Children pull servos about by their leads. This piece guides the lead through the case's end wall and keeps a 15 N pull off the soldered joints.

- Lead: flat, three cores of 1.2 mm side by side, threaded through before soldering.
- Wall: up to 1.3 mm thick, with a notch 5.4 mm wide and 3.0 mm high once the case is closed. The lead runs through its middle. The notch is open on one side until the lid goes on, and flares to 6.4 mm there.
- Inside: screw columns 11.4 mm apart; the circuit board's end lies 3.15 mm in from the wall's outer face. Ledges at the columns' feet lie 3.3 mm below the lead's middle.
- Outside, the lead may be bent any way by hand.
- Needed: 200,000 a year, fitted without tools or glue.

A soft piece can both hook behind the wall and grip the lead, so I mould it in EPDM of about 80 Shore A. Its groove, 1.35 mm wide, drops over the notch's edges as the lid closes.

The neck is 5.2 mm wide but 3.7 mm high in a 3.0 mm notch. Closing the case squeezes it on to the lead, so no clip or glue is needed. Whether that grip holds 15 N has to be tested.

The inner flange, 10.2 x 6.0 x 1.4 mm, takes the pull against the wall. It fits between the columns and ends 0.4 mm short of the board. A smaller outer flange, 6.6 x 4.2 mm, covers the notch.

Outside, a nose 3.9 mm long tapers so that it bends with the lead. The slot is 1.3 mm high and flares to 1.9 mm at the nose's end, which eases threading and spares the cores a sharp edge.

The model, in CadQuery:

```python
"""Strain relief. Along x, from the outer flange's inner face; the lead's middle is on the axis."""

import cadquery as cq

LOWER_SEAM = 7.8
WALL = 1.3
PLAY = 0.1  # over the lead in its slot; the groove has half of it over the wall
LEAD_IN = 0.3
LEAD_Z = 6.3
CORE_D = 1.2
NOTCH_H = 2 * (LOWER_SEAM - LEAD_Z)
NECK_W = 5.2
SQUEEZE = 0.35  # the closed case pinches the neck's 80 Shore A rubber on to the lead, by a quarter
FLANGE_W, FLANGE_H, FLANGE_T = 6.6, 4.2, 1.0
ANCHOR_W, ANCHOR_H, ANCHOR_T = 10.2, 6.0, 1.4  # inner flange, seated between the case's columns
SLOT_H, MOUTH_H = CORE_D + PLAY, 1.9  # the lead is threaded in at the flared mouth
NOSE_ROOT, NOSE_TIP, NOSE_LENGTH, NOSE_R = (5.8, 3.6), (5.3, 2.9), 3.9, 0.8


def lead_slot(inward, outward):
    """The room of the lead in its relief, so far to each side of the outer flange's inner face; it flares through the nose."""
    return (
        cq.Workplane("YZ", origin=(-inward, 0, 0))
        .slot2D(2 * CORE_D + SLOT_H, SLOT_H)
        .workplane(offset=inward + FLANGE_T)
        .slot2D(2 * CORE_D + SLOT_H, SLOT_H)
        .workplane(offset=NOSE_LENGTH)
        .slot2D(2 * CORE_D + MOUTH_H, MOUTH_H)
        .workplane(offset=outward - FLANGE_T - NOSE_LENGTH)
        .slot2D(2 * CORE_D + MOUTH_H, MOUTH_H)
        .loft(ruled=True)
    )


groove = WALL + PLAY / 2

# Inner flange, with a lead-in to the groove
anchor = (
    cq.Workplane("YZ", origin=(-groove, 0, 0))
    .rect(ANCHOR_W, ANCHOR_H)
    .extrude(-ANCHOR_T)
    .edges("|X")
    .fillet(1.0)
    .faces(">X")
    .edges()
    .chamfer(LEAD_IN)
)
neck = cq.Workplane("YZ").rect(NECK_W, NOTCH_H + 2 * SQUEEZE).extrude(-groove)
flange = cq.Workplane("YZ").rect(FLANGE_W, FLANGE_H).extrude(FLANGE_T).edges("|X").fillet(0.5)

nose_root = cq.Sketch().rect(*NOSE_ROOT).vertices().fillet(NOSE_R).reset()
nose_tip = cq.Sketch().rect(*NOSE_TIP).vertices().fillet(NOSE_R).reset()
nose = (
    cq.Workplane("YZ", origin=(FLANGE_T, 0, 0))
    .placeSketch(nose_root, nose_tip.moved(cq.Location(cq.Vector(0, 0, NOSE_LENGTH))))
    .loft()
)

result = (
    anchor.union(neck)
    .union(flange)
    .union(nose)
    .cut(lead_slot(groove + ANCHOR_T, 2 * NOSE_LENGTH))
)
```
